Two scissor blades, each 1.50 mm thick, need a permanent pivot. Take z = 0 as the plane where they meet. The front blade lies above it with a 4.3 mm hole, and the rear blade below it with a 3.1 mm hole on the same axis. The front blade's thickness is held within 0.005 mm around its hole.

The front blade must turn freely with 0.01 to 0.03 mm of end play. The rear blade must be held fast. The play has to come out right on every pair without adjustment, since we build 300,000 a year.

The blades are sprung and pull along the axis with about 20 N. A hard squeeze on thick work puts about 600 N across the pivot. Keep everything within 4 mm of the axis and 3 mm of the meeting plane, so that the scissors lie flat. The joint gets wet, and sees dishwashers and steam at 121 °C.

End play that needs no adjustment must come from a length on the part, not from the riveting force. So this is a shoulder rivet. The shoulder is 4.2 mm across and ground to 1.52 mm long, within 0.005 mm. It runs in the front hole with 0.1 mm of play and seats on the rear blade in a ring 0.55 mm wide. The shoulder's 0.005 mm and the front blade's 0.005 mm add up to 0.01 mm, so the end play of 0.02 mm stays between 0.01 and 0.03 mm.

Below it, a 3.0 mm neck passes through the rear blade. The tail has a 2.1 mm hollow and is drawn as rolled over, to 4.6 mm across. Its tube has 3.6 mm² of metal against the shoulder's 13.9 mm², so it yields first and the shoulder keeps its length.

The head is 6.3 mm across and 1 mm high. It tops out 2.52 mm above the meeting plane, and the tail ends 2.0 mm below it. At 600 N the neck sees 600 / 7.07 = 85 MPa in shear.

Stainless steel 304 resists the wet and is soft enough to cold head and to roll.

The model, in CadQuery:

```python
"""Rivet."""

import cadquery as cq

BLADE_T = 1.5
FRONT_HOLE, REAR_HOLE = 4.3, 3.1
HEAD_D, HEAD_FLAT_D = 6.3, 3.4
HEAD_H, HEAD_RIM_H = 1, 0.75
HEAD_R = 0.25
PIVOT_PLAY = 0.1  # in both holes
END_PLAY = 0.02  # set by the shoulder's length, within 0.01; the blades' bow takes it up
SHOULDER_D, SHOULDER_H = FRONT_HOLE - PIVOT_PLAY, BLADE_T + END_PLAY
NECK_D = REAR_HOLE - PIVOT_PLAY
HOLLOW_D, HOLLOW_DEPTH = 2.1, 0.3  # semi-tubular tail, hollow to this far inside the rear blade
TAIL_D, TAIL_H, TAIL_R = 4.6, 0.5, 0.4  # as rolled over


def shoulder(stock=0):
    """Seat, shoulder and underside of the head, with this grinding stock. It seats on the rear blade, so that riveting doesn't clamp the front blade."""
    side, under = SHOULDER_D / 2 + stock, SHOULDER_H - stock
    return [(NECK_D / 2, -stock), (side, -stock), (side, under), (HEAD_D / 2, under)]


def rivet_top(stock=0):
    rim, top = (HEAD_D / 2, SHOULDER_H + HEAD_RIM_H), SHOULDER_H + HEAD_H
    return (
        cq.Workplane("XZ")
        .polyline([(0, -stock), *shoulder(stock), rim, (HEAD_FLAT_D / 2, top), (0, top)])
        .close()
        .revolve(360, (0, 0), (0, 1))
        .faces("%CONE")
        .edges("<Z")
        .fillet(HEAD_R)
    )


neck = cq.Workplane("XY").circle(NECK_D / 2).extrude(-BLADE_T)
# tail, as rolled over
tail = cq.Workplane("XY").workplane(offset=-BLADE_T).circle(TAIL_D / 2).extrude(-TAIL_H)
hollow = (
    cq.Workplane("XY")
    .workplane(offset=HOLLOW_DEPTH - BLADE_T)
    .circle(HOLLOW_D / 2)
    .extrude(-(HOLLOW_DEPTH + TAIL_H))
)

result = (
    rivet_top()
    .union(neck)
    .union(tail)
    .cut(hollow)
    .faces("<Z")
    .edges()
    .fillet(TAIL_R)
)
```
